Fixed base of a cabinet fan whose rotor turns outside its stator. Heights run from the bracket face; angles run clockwise from the cable, seen from the bracket.
- Bracket: 27.5 mm centring hole; M4 screws on a 58 mm circle at 45, 135, 225 and 315°, entering 4 to 6 mm; earth M4 at 180°.
- Two 608 bearings, 22 × 7 mm, centred at 7.5 and 42.5 mm. Their housing warms by 70 K.
- Steel cap over the rear bearing: 23.1 mm across, pressed into the spigot's bore from -2.5 to 2 mm.
- Stator: 26 mm bore, from 25 to 41 mm.
- Rotor, untouched: lip 82.4 mm outside, down to 14.5 mm; collar 96 mm across at 19 mm.
- Cable: 8.2 mm sleeve centred at 4.3 mm; 15 mm wide rubber foot above 5.5 mm, ending at 33.4 mm radius. Pull 60 N.
- Inside earth screw: M3 × 5, 30 mm radius, 202.5°.
- Winding cover: 77 mm across, its underside at 11 mm, above the rubber foot; round the bearing tube its socket, 29.8 mm inside and 34.6 mm outside, reaches down to 7.3 mm.
- Live terminals hang from that cover at 76, 104 and 260°, between 22 and 30 mm radius, and reach down to 6.8 mm; keep 3 mm away.
- Splashes, condensation.
- 200,000 a year.

Bracket, bearings, stator and cable all meet here, so one casting holds them in line. At 200,000 a year I die-cast it in A380 and machine seats, spigot and threads.

The 27 mm spigot has 0.5 mm of play in the bracket. The M4 threads are blind and 6.2 mm deep: screws enter up to 6 mm, and open holes would let water in to the terminals.

The bearing seats are 21.978 mm, 0.022 mm tight. Aluminium outgrows steel by 22 × 0.00001 × 70 = 0.015 mm, so pairs that start tighter than that keep some grip. Outside, the stator presses onto a knurled seat, 26.04 mm before knurling, against a shoulder.

The skirt surrounds the rotor's lip with about 1 mm of gap and 2.5 mm of overlap. Three slots drain the brim.

The 15 mm foot cannot follow through the 9 mm cable slot, so the pull ends in the casting. The 2.5 mm floor stays 4.3 mm from the terminals.

The model, in build123d:

```python
"""Stator flange."""

import math
from build123d import *

FACE_R, FACE_T, CAST_WALL, CAST_DRAFT = 39.5, 2.5, 2, 3
SKIRT = [(40.7, 7), (44, 12)]  # its two knees: radius, height
SKIRT_R, BRIM_R, BRIM_Z = 44.2, 48, 15
SPIGOT_R, SPIGOT_H, RELIEF_R, MARK_DEEP = 13.5, 2.5, 15.5, 0.3
MOUNT_AT, MOUNT_D, MOUNT_ANGLES = 29, 4, (45, 135, 180, 225, 315)  # ISO metric M4; the one at 180 takes an outside earth
BOSS_D, BOSS_Z, MOUNT_CORE, MOUNT_TAPPED, MOUNT_DRILLED = 8, 9, 3.3, 6.2, 7.3  # blind, for screws that enter 4 to 6
CHANNEL_ANGLE, CHANNEL_FROM, CHANNEL_W, CHANNEL_DEEP = 67.5, 17, (8.6, 10), 0.6
FIELDS = [(17.5, 25, 94, 168), (31.5, 36.5, 15, 51), (31.5, 36.5, -42, -13), (33.5, 41, 140, 220)]  # radii and angles
DIMPLES = [(35.5, -85, 4), (29, -90, 4), (35, -51, 4), (29, 90, 4), (23, 180, 5.5)]  # radius, angle, diameter
WEEP_AT, WEEP_SIZE, WEEP_ANGLE = 45.8, (1.6, 3.6), 33
SLOT_AT, SLOT_W, SLOT_DEEP, SLOT_DRAFT = 27, 9, 8.6, 2
SADDLE_FROM, SADDLE_WALL, WELL_Z = 33, 1.7, 5.5  # the grommet's foot lies on the well, behind the saddle
EARTH_AT, EARTH_ANGLE, EARTH_Z, EARTH_BOSS_D = 30, -157.5, 7.4, 6.4
EARTH_D = 3
EARTH_CORE = 2.5
EARTH_TAPPED = 5.1
EARTH_DRILLED = 5.9
TUBE_R, TUBE_TIGHT, TUBE_NOSE_R, TUBE_STEP_R, TUBE_ROOT_R = 13, 0.04, 12.8, 14.1, 14.6
TUBE_SEAT_Z, TUBE_END, SHOULDER_R, WAIST_R = 38, 46, 9.7, 9
CAP_R = 11.5
BEARING_R = 11
BEARING_W = 7
REAR_Z = 4
BEARING_TIGHT = 0.022  # the hot aluminium tube gives up 0.015 of it
LEAD = 0.4
STACK_Z = 25
DRAINS = 3
FOOT_W = 15
FRONT_Z = TUBE_END - BEARING_W
WAIST_Z = (REAR_Z + TUBE_END) / 2
UP = (Align.CENTER, Align.CENTER, Align.MIN)
OUTWARD = (Align.MIN, Align.CENTER)
FLIP = Rot(180, 0, 0)


def slope(height, angle):
    return height * math.tan(math.radians(angle))


def around(radius, angle, z=0):
    """A place about the axis, with its x pointing outward."""
    return Rot(0, 0, angle) * Pos(radius, 0, z)


def section(*corners):
    """A half section through the axis, from corners (r, z) or (r, z, blend radius)."""
    with BuildSketch(Plane.XZ) as sketch:
        Polygon(*[c[:2] for c in corners], align=None)
        for r, z, blend in (c for c in corners if len(c) == 3):
            fillet(sketch.vertices().sort_by_distance((r, z, 0))[0], blend)
    return sketch.sketch.face()


def band(r0, r1, z0, z1, *blend):
    """The half section of a plain ring."""
    return section((r0, z0, *blend), (r1, z0, *blend), (r1, z1, *blend), (r0, z1, *blend))


def sector(r0, r1, start, end, z0, z1):
    with BuildPart() as part:
        revolve(band(r0, r1, z0, z1).rotate(Axis.Z, start), revolution_arc=end - start)
    return part.part


def cable_slot():
    with BuildPart() as slot:
        with BuildSketch(Plane.XY.offset(SLOT_DEEP)):
            SlotCenterPoint((BRIM_R, 0), (SLOT_AT, 0), SLOT_W - slope(SLOT_DEEP, SLOT_DRAFT))
        extrude(amount=-SLOT_DEEP, taper=-SLOT_DRAFT)
        fillet(slot.edges().group_by(Axis.Z)[-1], 2)
    return slot.part


seat, bore, edge = TUBE_R + TUBE_TIGHT / 2, BEARING_R - BEARING_TIGHT / 2, BRIM_Z + CAST_WALL
with BuildPart() as saddle:
    with BuildSketch(Plane.XY.offset(FACE_T)):
        with Locations((SADDLE_FROM, 0)):
            Rectangle(BRIM_R - SADDLE_FROM, SLOT_W + 2 * CAST_WALL, align=OUTWARD)
    extrude(amount=SLOT_DEEP + SADDLE_WALL - FACE_T, taper=CAST_DRAFT)
    fillet(saddle.edges().group_by(Axis.Z)[-1].filter_by(Axis.X), 3)
    with BuildSketch(Plane.XY.offset(FACE_T)):  # the well round the slot's inner end
        SlotCenterPoint((SADDLE_FROM, 0), (SLOT_AT, 0), FOOT_W)
    extrude(amount=WELL_Z - FACE_T, taper=CAST_DRAFT)
    revolve(section((0, 0), (FACE_R - 1, 0), *[(r - 1, z) for r, z in SKIRT], (0, edge)), mode=Mode.INTERSECT)
with BuildPart() as flange:
    revolve(section(
        # spigot, mounting face, skirt and brim
        (CAP_R + LEAD, -SPIGOT_H), (SPIGOT_R - LEAD, -SPIGOT_H), (SPIGOT_R, LEAD - SPIGOT_H),
        (SPIGOT_R, 0), (SPIGOT_R + 0.6, 0), (SPIGOT_R + 0.7, MARK_DEEP), (RELIEF_R, MARK_DEEP), (RELIEF_R + 0.1, 0),
        (FACE_R, 0, 0.6), *[(r, z, 2) for r, z in SKIRT], (SKIRT_R, BRIM_Z, 0.8), (BRIM_R - 0.1, BRIM_Z, 0.5), (BRIM_R, edge),
        (SKIRT_R - CAST_WALL + 0.1, edge), *[(r - CAST_WALL, z + 0.6, 2) for r, z in SKIRT[::-1]], (FACE_R - CAST_WALL + 0.4, FACE_T, 1),
        # bearing tube with the stator's seat, drawn smooth, at its size before knurling
        (TUBE_ROOT_R, FACE_T, 1.5), (TUBE_STEP_R, STACK_Z), (seat, STACK_Z), (seat, TUBE_SEAT_Z), (TUBE_NOSE_R, TUBE_SEAT_Z + 1), (TUBE_NOSE_R, TUBE_END),
        # two seats for bearing 608, and the cap's
        (bore + LEAD, TUBE_END), (bore, TUBE_END - LEAD), (bore, FRONT_Z), (SHOULDER_R, FRONT_Z), (WAIST_R, WAIST_Z),
        (SHOULDER_R, REAR_Z + BEARING_W), (bore, REAR_Z + BEARING_W), (bore, REAR_Z - 0.5), (CAP_R, REAR_Z - 1.5), (CAP_R, LEAD - SPIGOT_H)))
    add(saddle)
    mounts = [around(MOUNT_AT, angle) for angle in MOUNT_ANGLES]
    for places, d, top in (mounts, BOSS_D, BOSS_Z), ([around(EARTH_AT, EARTH_ANGLE)], EARTH_BOSS_D, EARTH_Z):
        foot = d / 2 + slope(top - FACE_T, CAST_DRAFT)
        boss = revolve(section((0, FACE_T - 1), (foot + 1, FACE_T - 1), (foot + 1, FACE_T), (foot, FACE_T, 0.8), (d / 2, top), (0, top)), mode=Mode.PRIVATE)
        with Locations(*places):
            add(boss)
    add(cable_slot(), mode=Mode.SUBTRACT)
    with BuildSketch():  # two shallow channels
        near, far = (w / 2 for w in CHANNEL_W)
        with PolarLocations(0, 2, CHANNEL_ANGLE):
            Polygon((CHANNEL_FROM, -near), (FACE_R + 1, -far), (FACE_R + 1, far), (CHANNEL_FROM, near), align=None)
    extrude(amount=CHANNEL_DEEP, taper=10, mode=Mode.SUBTRACT)
    for field in FIELDS:
        add(sector(*field, 0, MARK_DEEP), mode=Mode.SUBTRACT)
    for radius, angle, d in DIMPLES:
        with Locations(around(radius, angle)):
            Cone(d / 2, d / 2 - MARK_DEEP, MARK_DEEP, align=UP, mode=Mode.SUBTRACT)
    with BuildSketch(Plane.XY.offset(edge)):  # weep slots in the brim
        with PolarLocations(WEEP_AT, DRAINS, WEEP_ANGLE):
            RectangleRounded(*WEEP_SIZE, 0.4)
    extrude(amount=-CAST_WALL - 1, taper=-CAST_DRAFT, mode=Mode.SUBTRACT)
    with Locations(*[place * FLIP for place in mounts]):
        CounterSinkHole(MOUNT_D / 2, MOUNT_D / 2 + 0.2, MOUNT_TAPPED, 90)
        Hole(MOUNT_CORE / 2, MOUNT_DRILLED)
    with Locations(around(EARTH_AT, EARTH_ANGLE, EARTH_Z)):
        Hole(EARTH_D / 2, EARTH_TAPPED)
        Hole(EARTH_CORE / 2, EARTH_DRILLED)

result = flange.part
```
